The welding bundle, 38 mm thick, climbs to the rear of a wire feeder on a moving robot arm. It needs a fixed point there, so that its weight does not hang on the feeder's sockets. A cable tie will go round the bundle.

The feeder stands on a flat rail, 96 mm wide. Two M6 threads, 16 mm deep, open in the rail's top, 31 mm ahead of its rear end and 18 mm to each side of the middle. The feeder's rear panel is 46 mm ahead of these threads. At 35 mm above the rail, the bundle's centre passes 74 mm behind the rail's end and 40 mm towards the near side. Allow for a pull of 50 N in any direction. Sharp edges would cut the bundle. 300 a year.

The bundle passes behind and above the rail, so the piece needs a foot on the rail and an arm that reaches up to it. One strip of 4 mm S235 with a single bend gives both.

The foot is 46 mm long and 60 mm wide, with two 6.6 mm holes, and ends well short of the feeder's panel. The bend starts just past the rail's end. The 62 mm arm rises at 35° and brings an 8 mm tie hole to about 35 mm above the rail, 20 mm towards the near side, just ahead of the bundle.

If the bundle pulls up with 50 N, the lever to the screws is 77 mm. Across the two holes the stress is 50 × 77 / 125 = 31 MPa, which is low for this steel.

Corners have a 6 mm radius. Tumbling takes the laser's edge off before powder coating.

The model, in build123d:

```python
"""Bundle strap.

The origin is on the rail's top, in the middle of its width and 1 mm behind its rear end.
x points to the rear, y to the near side and z up.
"""

import math
from build123d import *

CLEAR = {3: 3.4, 4: 4.5, 5: 5.5, 6: 6.6, 8: 9, 10: 11, 12: 13.5, 14: 15.5, 16: 18}


def polar(radius, angle, centre=(0, 0)):
    return centre[0] + radius * math.cos(math.radians(angle)), centre[1] + radius * math.sin(math.radians(angle))


STRAP_T, STRAP_WIDE, STRAP_FOOT, STRAP_ARM, STRAP_ANGLE, STRAP_RADIUS = 4, 60, 46, 62, 35, 4
STRAP_SCREWS, STRAP_CORNER, STRAP_TIE, TIE_HOLE = [(-32, -18), (-32, 18)], 6, (STRAP_ARM - 10, 20), 8
STRAP_TIE_AT = Pos(0, 0, STRAP_RADIUS + STRAP_T) * Rot(0, -STRAP_ANGLE, 0) * Pos(*STRAP_TIE, -STRAP_RADIUS)

centre, turn = (0, STRAP_RADIUS + STRAP_T), STRAP_ANGLE - 90
outer, inner = polar(STRAP_RADIUS + STRAP_T, turn, centre), polar(STRAP_RADIUS, turn, centre)
with BuildPart() as strap:
    with BuildSketch(Plane.XZ):
        with BuildLine():
            Polyline((0, STRAP_T), (-STRAP_FOOT, STRAP_T), (-STRAP_FOOT, 0), (0, 0))
            CenterArc(centre, STRAP_RADIUS + STRAP_T, -90, STRAP_ANGLE)
            Polyline(outer, polar(STRAP_ARM, STRAP_ANGLE, outer), polar(STRAP_ARM, STRAP_ANGLE, inner), inner)
            CenterArc(centre, STRAP_RADIUS, -90, STRAP_ANGLE)
        make_face()
    extrude(amount=STRAP_WIDE / 2, both=True)
    across = strap.edges().filter_by(lambda edge: abs(edge.length - STRAP_T) < 0.01).sort_by(Axis.X)
    fillet(across[:2] + across[-2:], STRAP_CORNER)
    with Locations(STRAP_SCREWS):
        Hole(CLEAR[6] / 2)
    with Locations(STRAP_TIE_AT):
        Hole(TIE_HOLE / 2, 2 * STRAP_T)

result = strap.part
```
